In a drone's camera head this link hangs from the pan motor and holds the roll motor. Origin: the pan motor's lower face on its axis; y aft, z up.

The pan motor bears at z = 0. The roll motor's axis is level and points forward; it bears on a face at y = 87, 106 below. Both motors are 44 across, with four M3 threads on a 20 circle at 45° and an 8 mm hollow shaft. Two 2 mm leads come down through the pan shaft; one goes on into the roll shaft, the other to a plug beside it. They should not hang outside.

The roll motor turns about 0.65 kg, centred 114 ahead of its face. The two axes must be square, or the picture tilts as it pans. The rotors shake the aircraft at 35 to 52 Hz, so the link has to be stiff. Outdoors, 40 a year.

Stiffness decides the section. A box tube of 25 by 20 with 2 mm walls has 9,500 mm⁴ against the head's nodding. A flat bar 25 wide of the same weight would be 6.6 thick and have 600, a sixteenth. The tube also hides the leads.

It is bent once, at a centreline radius of 60, which takes the leads round gently, and runs 18 past each motor's axis. I estimate the head's first mode at about 64 Hz from this arm's give alone. What hangs from the roll motor gives too and brings that down toward the rotors' 52, so a tap test has to settle it.

Each seat has a 10 mm hole for the leads and four 3.4 holes in the near wall. The far wall has 6.5 holes opposite, so screw and key go in through it and only one wall is clamped; screws through both would squeeze the tube.

A bend is never exactly 90°. So 6061 is bent in the softer T4 state, trued to within 0.25° in a gauge, then aged to T6. Drilling alone can't square the axes, as each motor sits on the tube's face. Both seats are therefore milled flat and square to each other, from the tube's end to 23 beyond the motor's axis, and drilled in the same clamping. Over those 41 mm, 0.25° takes about 0.2 off the 2 mm wall. Anodising finishes it.

The model, in build123d:

```python
"""Pan arm. z = 0 lies on the pan motor; the roll motor sits on its hanging leg. The motors' leads run inside, and their screws go in through the far wall."""

import math
from build123d import *

ARM_Z = 460
BELLY = [(-30, 200, 310), (-40, 198.5, 308.4), (-52, 191, 300), (-65, 177, 286), (-77, 158, 268), (-87, 136, 248), (-93.5, 110, 226)]
BELLY_Z = BELLY[-1][0]
TIE_T = 3
SLIDE_DOWN = 6.5
HEAD_Z = 136
HEAD_AHEAD = 27
BASE_T = 3
DAMPER_H = 20
RAIL_Z = ARM_Z + BELLY_Z - TIE_T
SLIDE_Z = RAIL_Z - SLIDE_DOWN
BASE_Z = SLIDE_Z - DAMPER_H - BASE_T
CUP_H = 64
DRIVE_L = 28
DRIVE_PCD = 20
PAN_Z = BASE_Z - CUP_H - DRIVE_L
LINK_T = 5
PAN_TUBE, PAN_WALL, PAN_CORNER, PAN_BEND, PAN_OVERHANG, PAN_FEED, PAN_ACCESS = (25, 20), 2, 1, 60, 18, 10, 6.5  # a box tube, wide and deep
YOKE_BACK = 81
PAN_ARM_BACK = YOKE_BACK + LINK_T + DRIVE_L - HEAD_AHEAD
CLEAR = {2.5: 2.9, 3: 3.4, 4: 4.5, 5: 5.5, 6: 6.6}


def polar(r, degrees):
    return r * math.cos(math.radians(degrees)), r * math.sin(math.radians(degrees))


def circle_of(r, count, first=0):
    return [polar(r, first + 360 * k / count) for k in range(count)]


DRIVE_SCREWS = circle_of(DRIVE_PCD / 2, 4, 45)
PAN_DROP, PAN_MID = PAN_Z - HEAD_Z, PAN_TUBE[1] / 2
PAN_LEGS = (PAN_OVERHANG + PAN_ARM_BACK + PAN_MID - PAN_BEND, PAN_DROP - PAN_MID - PAN_BEND + PAN_OVERHANG)  # the straights before and after the bend
PAN_SEATS = [Plane.XY, Plane((0, PAN_ARM_BACK, -PAN_DROP), x_dir=(1, 0, 0), z_dir=(0, -1, 0))]  # of the pan and the roll motor

start = Vector(0, -PAN_OVERHANG, -PAN_MID)
with BuildPart() as arm:
    with BuildLine(Plane.YZ) as path:
        top = Line((start.Y, start.Z), (start.Y + PAN_LEGS[0], start.Z))
        bend = JernArc(top @ 1, top % 1, PAN_BEND, -90)
        Line(bend @ 1, bend @ 1 + (bend % 1) * PAN_LEGS[1])
    with BuildSketch(Plane(start, x_dir=(1, 0, 0), z_dir=(0, 1, 0))):
        RectangleRounded(*PAN_TUBE, PAN_CORNER)
        Rectangle(*[side - 2 * PAN_WALL for side in PAN_TUBE], mode=Mode.SUBTRACT)
    sweep(path=path.line)
    with Locations(*PAN_SEATS):
        Hole(PAN_FEED / 2, PAN_MID)
        with Locations(*DRIVE_SCREWS):
            Hole(CLEAR[3] / 2, PAN_MID)
        with Locations(*[(*at, -PAN_TUBE[1]) for at in DRIVE_SCREWS]):
            Hole(PAN_ACCESS / 2, PAN_MID)

result = arm.part
```
